Purpose: connect the bottom cap of a tilting fuse to a wire clamp, at 32 A and 690 V.
- Datum: pole's middle (x), rail's face (y, front negative), underside (z); mm.
- Cap when seated: 10.3 in diameter, axis x 0, y -33, from z 15.8 to 25.8.
- The cap arrives from above, turning about y -49, z 22.5. It must find its way in without being guided by hand.
- A 0.6 thick steel spring adds about 1 N per side. It needs 3.2 of height on the outside of the jaw, and a wall stands at y -14.45 behind it.
- Wire clamp: screw tip at x -3.9, y -25.25, z 9, pressing with 1.9 kN; the wire lies on the far face, in a cage 5.6 wide inside.
- A partition occupies z 13.1 to 14.4, except for a slot for the tongue at y -25.35 to -24.35, from x -7.8 to 1.85.
- A ramp 35 degrees off the upright, from y -26.0 at z 1.3 to y -25.0 at z 2.8, can carry the screwdriver's push.
- Yearly need: 400,000.

The cap comes down into this jaw, so the lead-in has to be on top. Each leaf has a tab 3.6 mm wide that flares outwards by 30 degrees, starting 1 mm above the jaw's middle. A slot 1 mm wide behind it lets it bend separately from the leaf.

The slot costs section: 2.9 x 0.8 = 2.3 mm² remains below it. Each leaf carries 16 A, so that is 6.9 A/mm², but only for 1 mm of length.

The part is stamped from 0.8 mm CuCr1Zr and silver plated. The jaw's 9.9 mm width grips the 10.3 mm cap. The lower part of the leaves stays flat for the steel spring.

A short tail drops 4 mm and slants to the clamp with at least 6.1 mm². The tongue is 5.3 mm wide, with two grooves for the wire and a toe bent to rest on the ramp.

The model, in OpenSCAD:

```openscad
// Lower contact. x and y are as in the brief; z is 0 at the jaw's middle, 18.9 above the pole's underside.

$fn = 96;
eps = 0.01;

POLE = 17.8;
HEIGHT = 82;
SHOULDER = -41.5;
HALF = POLE / 2;
TERMINAL_X = -3.9;
TERMINAL_Z = 9;
WELL_DEPTH = 3.4;
HEAD_HEIGHT = 2.6;
SHANK = 10.1;
CAGE_LENGTH = 8;
TIP_Y = SHOULDER + WELL_DEPTH + 0.15 + HEAD_HEIGHT + SHANK;
BAY_TOP = TERMINAL_Z + CAGE_LENGTH / 2 + 0.1;
FUSE_D = 10.3;
FUSE_Y = -33;
FUSE_Z = 15.8;
STRIP_T = 0.8;
STRIP_R = 0.8;
JAW_HEIGHT = 5.2;
JAW_BACK = -15.1;
JAW_SQUEEZE = 0.2;
FLARE = 30;
PILOT_D = 2;
// LEAD_Z and RELIEF_Z are heights from the jaw's middle; RUN_Z, TOE_Z and TOE_END are from the pole's underside
LEAD_Y = FUSE_Y + 0.7;
LEAD_Z = 1;
LEAD_WIDTH = 3.6;
LEAD_RELIEF = 1;
RELIEF_Z = 0.3;
TONGUE_WIDTH = 5.3;
RUN_Z = 14.9;
TOE_Z = 3.9;
TOE_END = 1.8;
TOE_ANGLE = 35;
GROOVE_LENGTH = 4;
GROOVE_WIDTH = 0.8;
GROOVE_DEPTH = 0.2;
GROOVE_PITCH = 5;
JAW_Z = FUSE_Z + 3.1;  // at the cap's end, so that it lets go early
LEAF_X = FUSE_D / 2 - JAW_SQUEEZE + STRIP_T / 2;
NECK = LEAF_X - STRIP_T / 2 - STRIP_R;
TAIL_LEFT = TERMINAL_X - TONGUE_WIDTH / 2;
TAIL_RIGHT = TAIL_LEFT + 2 * NECK;

// The middle of the lower tongue's toe, which is bent forward out of the wire's way.
function toe_y(z) = TIP_Y + STRIP_T / 2 - (TOE_Z - z) * tan(TOE_ANGLE);

function heading(a, b) = atan2(b[1] - a[1], b[0] - a[0]);

// One side of a bent strip: the middle line, rounded to radius r and shifted to its left.
function strip_side(path, r, shift) =
    let (last = len(path) - 1)
    [for (i = [0:last])
        let (
            a_in = heading(path[max(i - 1, 0)], path[max(i, 1)]),
            a_out = heading(path[min(i, last - 1)], path[min(i + 1, last)]),
            turn = (a_out - a_in + 540) % 360 - 180,
            bend = sign(turn) * r,
            centre = path[i] - r * tan(abs(turn) / 2) * [cos(a_in), sin(a_in)]
                     + bend * [-sin(a_in), cos(a_in)],
            steps = ceil($fn * abs(turn) / 360)
        )
        for (k = [0:steps])
            let (a = a_in + turn * k / max(steps, 1))
            centre + (shift - bend) * [-sin(a), cos(a)]];

// The section of a strip bent along a middle line.
module strip(path, thickness, radius) {
    r = radius + thickness / 2;
    left = strip_side(path, r, thickness / 2);
    right = strip_side(path, r, -thickness / 2);
    polygon(concat(left, [for (i = [len(right) - 1:-1:0]) right[i]]));
}

JAW_Y = JAW_BACK - STRIP_T / 2;
LEAD_LENGTH = JAW_HEIGHT / 2 - LEAD_Z;
JAW_END = LEAD_Y - (LEAD_WIDTH + LEAD_RELIEF) / 2;
JAW_PATH = [[-LEAF_X, JAW_END], [-LEAF_X, JAW_Y], [LEAF_X, JAW_Y], [LEAF_X, JAW_END]];
LEAD_PATH = [[LEAF_X, 0], [LEAF_X, LEAD_Z],
             [LEAF_X + LEAD_LENGTH * sin(FLARE), LEAD_Z + LEAD_LENGTH * cos(FLARE)]];

// The middle line of the contact's tail as [y, z], from the middle of its jaw to the tip of its tongue.
TAIL_PATH = [[JAW_Y, 0], [JAW_Y, RUN_Z - JAW_Z], [toe_y(TOE_Z), RUN_Z - JAW_Z],
             [toe_y(TOE_Z), TOE_Z - JAW_Z], [toe_y(TOE_END), TOE_END - JAW_Z]];

TAIL_SHIFT = [JAW_BACK - 2.2, TIP_Y + 2.2];  // between these y the tail moves over to the terminal

shoulder = BAY_TOP + 0.1 - JAW_Z;

module tail() {
    difference() {
        intersection() {
            rotate([90, 0, 90])
                linear_extrude(POLE, center = true)
                    strip(TAIL_PATH, STRIP_T, STRIP_R);
            linear_extrude(HEIGHT, center = true)
                polygon([[NECK, 0], [-NECK, 0], [-NECK, TAIL_SHIFT[0]], [TAIL_LEFT, TAIL_SHIFT[1]],
                         [TAIL_LEFT, FUSE_Y], [TAIL_RIGHT, FUSE_Y],
                         [TAIL_RIGHT, TAIL_SHIFT[1]], [NECK, TAIL_SHIFT[0]]]);
        }
        // the tongue that lies in the cage
        translate([TAIL_LEFT + TONGUE_WIDTH, TIP_Y - 2, shoulder - HEIGHT / 2])
            cube([POLE, 4, HEIGHT / 2]);
    }
}

module jaw() {
    linear_extrude(JAW_HEIGHT, center = true)
        strip(JAW_PATH, STRIP_T, STRIP_R);
}

module lead_tab() {
    translate([0, LEAD_Y, 0])
        rotate([90, 0, 0])
            linear_extrude(LEAD_WIDTH, center = true)
                strip(LEAD_PATH, STRIP_T, STRIP_R);
}

difference() {
    union() {
        tail();
        jaw();
    }

    // the die's pilot hole
    rotate([90, 0, 0])
        cylinder(d = PILOT_D, h = 2 - JAW_BACK);

    // coined grooves that grip the wire
    for (side = [-1, 1])
        translate([TERMINAL_X - GROOVE_LENGTH / 2,
                   TIP_Y + STRIP_T - GROOVE_DEPTH,
                   TERMINAL_Z - JAW_Z + side * GROOVE_PITCH / 2 - GROOVE_WIDTH / 2])
            cube([GROOVE_LENGTH, GROOVE_DEPTH + eps, GROOVE_WIDTH]);

    // the lower cap comes in from above, over two lead-in tabs
    translate([-HALF, LEAD_Y - LEAD_WIDTH / 2 - LEAD_RELIEF, RELIEF_Z])
        cube([POLE, LEAD_WIDTH + 2 * LEAD_RELIEF, JAW_HEIGHT]);
}
lead_tab();
mirror([1, 0, 0]) lead_tab();
```
